Two valve chambers open side by side in the flat rear face of a valve body, and this part closes both and joins them, so that they share one way out. From the midpoint between them, the chambers lie at ±8.25 mm along the face and are 5.4 mm across; pilot holes for two 2 x 10 mm screws lie at ±4.9 mm on the cross axis. With its trigger fully pressed, one valve's stem, 3.8 mm across, comes 1 mm out of its chamber. The face is 14.6 mm wide, and housing posts cover it beyond ±14.9 mm along its length. A silicone gasket 1.5 mm thick lies between, with 4.8 mm holes at the chambers and 4.4 mm wide notches at the screws. The joint must hold 30 kPa of pressure or suction for years at 10 to 40 °C, however hard the screws are driven. Yearly need: 10,000.

Two screws near the middle have to seal chambers out at the sides, so the cover must be stiff and the rubber's squeeze must not depend on the screwdriver.

It is an acetal moulding, 27.5 x 14 mm and 2.8 mm thick. Two ribs 1.7 mm high run along the back and keep the ends from lifting. A channel 2 mm wide and 1.4 mm deep joins the chambers.

Flat rubber over the whole face would need a high force, so a bead 0.7 mm wide and 0.5 mm high runs round both chambers and the channel. Two spacers, 4 mm across and 1.65 mm high, stand in the gasket's notches round the screws. When they land on the body, 1.15 mm is left under the bead, a squeeze of 23 %. The rest of the face is 1.65 mm off the body and leaves the gasket free. It also clears the stem by 0.7 mm.

The model, in CadQuery:

```python
"""Valve cover. Its channel joins the two chambers; a bead round both squeezes the gasket by 23% when the spacers land, and two ribs keep its ends down.
x runs along the chambers from the midpoint between them; z = 0 is the cover's face, 1.65 mm off the valve body, and z points away from the body"""

from math import radians, tan
import cadquery as cq

RIB = 1.5
RIB_DRAFT = 0.6
TRIGGER_V = (80, 63.5)
CHAMBER_D = 5.2
VALVE_PITCH = TRIGGER_V[0] - TRIGGER_V[1]
COVER_L, COVER_W, COVER_R, COVER_T, COVER_SCREW_Z = 27.5, 14, 4, 2.8, 4.9
BEAD_W = 0.7
BEAD_H = 0.5
SPACER_D = 4
COVER_RIB_H = 1.7
GASKET_GAP = 1.15
COVER_Z = GASKET_GAP + BEAD_H


def turned(*points):
    """A solid of revolution about z, from (diameter, z)."""
    return (
        cq.Workplane("XZ")
        .polyline([(d / 2, z) for d, z in points])
        .close()
        .revolve(360, (0, 0, 0), (0, 1, 0))
    )


def post(d, z0, z1):
    """A boss or core pin of diameter d at z1, with draft toward z0."""
    return turned((0, z0), (d + 2 * abs(z1 - z0) * tan(radians(RIB_DRAFT)), z0), (d, z1), (0, z1))


def channel(pitch, width, depth, taper):
    """A slot that narrows from z = 0 up to its depth."""
    top = width - 2 * depth * tan(radians(taper))
    middle = (
        cq.Workplane("YZ")
        .polyline([(-width / 2, 0), (width / 2, 0), (top / 2, depth), (-top / 2, depth)])
        .close()
        .extrude(pitch / 2, both=True)
    )
    end = turned((0, 0), (width, 0), (top, depth), (0, depth)).translate((-pitch / 2, 0, 0))
    return middle.union(end).union(end.rotate((0, 0, 0), (0, 0, 1), 180))


def bead_outline(grow):
    """The outline round both chambers and the channel, as deep as the bead."""
    chambers = (
        cq.Workplane("XY")
        .pushPoints([(-VALVE_PITCH / 2, 0), (VALVE_PITCH / 2, 0)])
        .circle(CHAMBER_D / 2 + 0.5 + grow)
        .extrude(-BEAD_H)
    )
    return cq.Workplane("XY").rect(VALVE_PITCH, 2.4 + 2 * grow).extrude(-BEAD_H).union(chambers)


plate = cq.Sketch().rect(COVER_L, COVER_W).vertices().fillet(COVER_R)
cover = cq.Workplane("XY").placeSketch(plate).extrude(COVER_T, taper=1)

for side in (1, -1):
    rib = (
        cq.Workplane("XY", origin=(0, side * 2, COVER_T))
        .rect(COVER_L - 5, RIB)
        .extrude(COVER_RIB_H, taper=RIB_DRAFT)
    )
    cover = cover.union(rib)

cover = cover.cut(channel(VALVE_PITCH + 1, 2, COVER_T / 2, 3))
cover = cover.union(bead_outline(BEAD_W).cut(bead_outline(0)))

screws = [(0, -COVER_SCREW_Z), (0, COVER_SCREW_Z)]
for x, y in screws:
    cover = cover.union(post(SPACER_D, 0, -COVER_Z).translate((x, y, 0)))

holes = (
    cq.Workplane("XY", origin=(0, 0, -COVER_Z - 1))
    .pushPoints(screws)
    .circle(1.1)
    .extrude(COVER_Z + COVER_T + 2)
)
result = cover.cut(holes)
```
